One pin carries everything that meets at a robot arm's elbow. Positions are from the arm's middle plane, positive toward the near side.

- The arm's near boss has a bore of 50 and its outer face at +103.
- Bearings, sleeves and spacers of 50 bore fill the pin from the boss to −186, where a locknut M50 × 1.5, 13 wide, must clamp them all.
- A spring balancer's eye sits outside: bearing and spacers of 30 bore, from +150 to +200, clamped by a cap with an M10 screw.
- The forearm loads the pin with about 7 kN between the arm's sides. The balancer pulls 3.1 kN at +175.
- The pin must be held still from the near side while the nut is tightened.
- Made 20 times a year.

The stack fixes two diameters, 50 and 30, and the open question is the 47 mm between boss and balancer. A collar of 70 fills it. Its inner face seats on the boss, so the nut pulls the whole stack against it, and its outer face is the shoulder for the balancer's spacer.

The overhung end is the place to check. At the step to 30, 3.1 kN × 25 mm over 2,650 mm³ gives 29 MPa. At the boss, 72 mm out, the 50 section sees 18 MPa.

The far end runs to −203, which is 4 past the nut. The near end stops at +199, 1 short of its stack, so the cap clamps the bearing; it has an M10 thread. A 12 mm hole, 20 deep in the collar's side, takes a bar against the nut's torque. The pin is turned from 42CrMo4 in two set-ups, and its journals are 0.02 under size to slide through the stack.

The part in CadQuery (millimetres):

```python
"""Elbow pin. The far end has the thread M50 x 1.5 for the bearing nut; the near end carries the balancer."""

import cadquery as cq

PITCH = {3: 0.5, 4: 0.7, 5: 0.8, 6: 1, 8: 1.25, 10: 1.5, 12: 1.75, 16: 2, 20: 2.5}
SLIP = 0.02  # comes off a pin or pilot
PIN_D = 30
FORK_GAP = 50
CHEEK_IN = 150
ARM_IN, ARM_T = 76, 12
ARM_OUT = ARM_IN + ARM_T
ELBOW_PIN_D = 50
TAPER_SET = 12
ELBOW_HUB_L = 140
ELBOW_BOSS_T = 15
COLLAR_D = 70
ELBOW_SPACER_L = ARM_IN - ELBOW_HUB_L / 2 + TAPER_SET
ROCKER_HUB_IN = 94
ROCKER_HUB_L = 86
ELBOW_NUT_T = 13
ELBOW_NUT_AT = ROCKER_HUB_IN + ROCKER_HUB_L - TAPER_SET + ELBOW_SPACER_L


def blind_thread(d, depth, at):
    """A tapped hole that runs down from the point at."""
    core, floor = (d - PITCH[d]) / 2, depth + 3 * PITCH[d]
    return (
        cq.Workplane("XZ", origin=at)
        .polyline([(0, 0), (0, -floor - 0.6 * core), (core, -floor), (core, -depth), (d / 2, -depth), (d / 2, 0)])
        .close()
        .revolve(360, (0, 0), (0, 1))
    )


def blind_hole(d, depth, at):
    """A drilled hole that runs along +x from the point at."""
    return (
        cq.Workplane("XZ", origin=at)
        .polyline([(0, 0), (depth + 0.3 * d, 0), (depth, d / 2), (0, d / 2)])
        .close()
        .revolve(360, (0, 0), (1, 0))
    )


ELBOW_PIN_ENDS = (-ELBOW_NUT_AT - ELBOW_NUT_T - 4, CHEEK_IN + FORK_GAP - 1)

(far, near), r, stub, collar = ELBOW_PIN_ENDS, (ELBOW_PIN_D - SLIP) / 2, (PIN_D - SLIP) / 2, ARM_OUT + ELBOW_BOSS_T

shank = cq.Workplane("XY", origin=(0, 0, far)).circle(r).extrude(collar - far).faces("<Z").chamfer(1.5)
head = (
    cq.Workplane("XY", origin=(0, 0, collar))
    .circle(COLLAR_D / 2)
    .extrude(CHEEK_IN - collar)
    .faces("<Z").chamfer(0.5)
    .faces(">Z").chamfer(3)
)
end = cq.Workplane("XY", origin=(0, 0, CHEEK_IN)).circle(stub).extrude(near - CHEEK_IN).faces(">Z").chamfer(1)

result = (
    shank.union(head)
    .union(end)
    .cut(blind_thread(10, 22, (0, 0, near)))
    .cut(blind_hole(12, 20, (-COLLAR_D / 2, 0, (collar + CHEEK_IN) / 2)))  # for a bar that holds it against the nut
)
```
